The thumb button of a hand pick screws on and off for washing. This small post carries it on a moving steel bar.

Datum: the bar's top face. The bar is 3 mm thick and has a seat 0.4 mm deep and 4.2 mm long; the post stays there for good. The button has an M3 thread 8.3 mm deep, and its base is 5.5 mm across.

A fixed handle lies 2.8 mm below the datum. A notch in it, 4.5 mm wide from front to back, takes the sinking bar and the post's foot; a 3 mm slot runs through the notch along the handle. In use the bar sinks 5 mm and tilts 5 degrees forward, and the button's base must not touch the handle. The thumb may push 50 N straight down, or forward at 11.5 mm above the button's base. Isopropanol every shift, water weekly. We need 300 a year.

Height comes first. The collar is 3.5 mm long and sits 0.4 deep, so the button's base starts 3.1 above the bar. After 5 mm of travel 3.1 + 2.8 - 5 = 0.9 mm is left over the handle, and about 0.6 at the tilted front edge.

The collar is 4 mm across: it fits the seat, overhangs the 3 mm bar by 0.5 each side for the weld, and gives the button a shoulder to tighten on.

The M3 thread ends in a relief 1 mm long and 2.3 across, so the button screws right down. This is the weakest section. If it took the forward push alone, it would see 50 x 11.5 / (π x 2.3³ / 32) = 480 MPa. That needs 17-4PH, aged to 860 MPa. The post is 7.5 mm long above the collar, 0.8 short of the button's thread depth. It is turned in one chucking.

The model, in build123d:

```python
"""Button stud. z = 0 is the collar's top, where the button seats, 3.1 mm above the bar's top face."""

from build123d import *

STUD_D = 3
STUD_L = 7.5
STUD_ROOT = 2.3
STUD_RELIEF = 1
COLLAR_D, COLLAR_H = 4, 3.5

with BuildPart() as stud:
    with BuildSketch():
        Circle(COLLAR_D / 2)
    extrude(amount=-COLLAR_H)
    with BuildSketch():
        Circle(STUD_D / 2)
    extrude(amount=STUD_L)
    chamfer(stud.edges().sort_by(Axis.Z)[-1], (STUD_D - STUD_ROOT) / 2)
    with BuildSketch():
        Circle(STUD_D / 2)
        Circle(STUD_ROOT / 2, mode=Mode.SUBTRACT)
    extrude(amount=STUD_RELIEF, mode=Mode.SUBTRACT)

result = stud.part
```
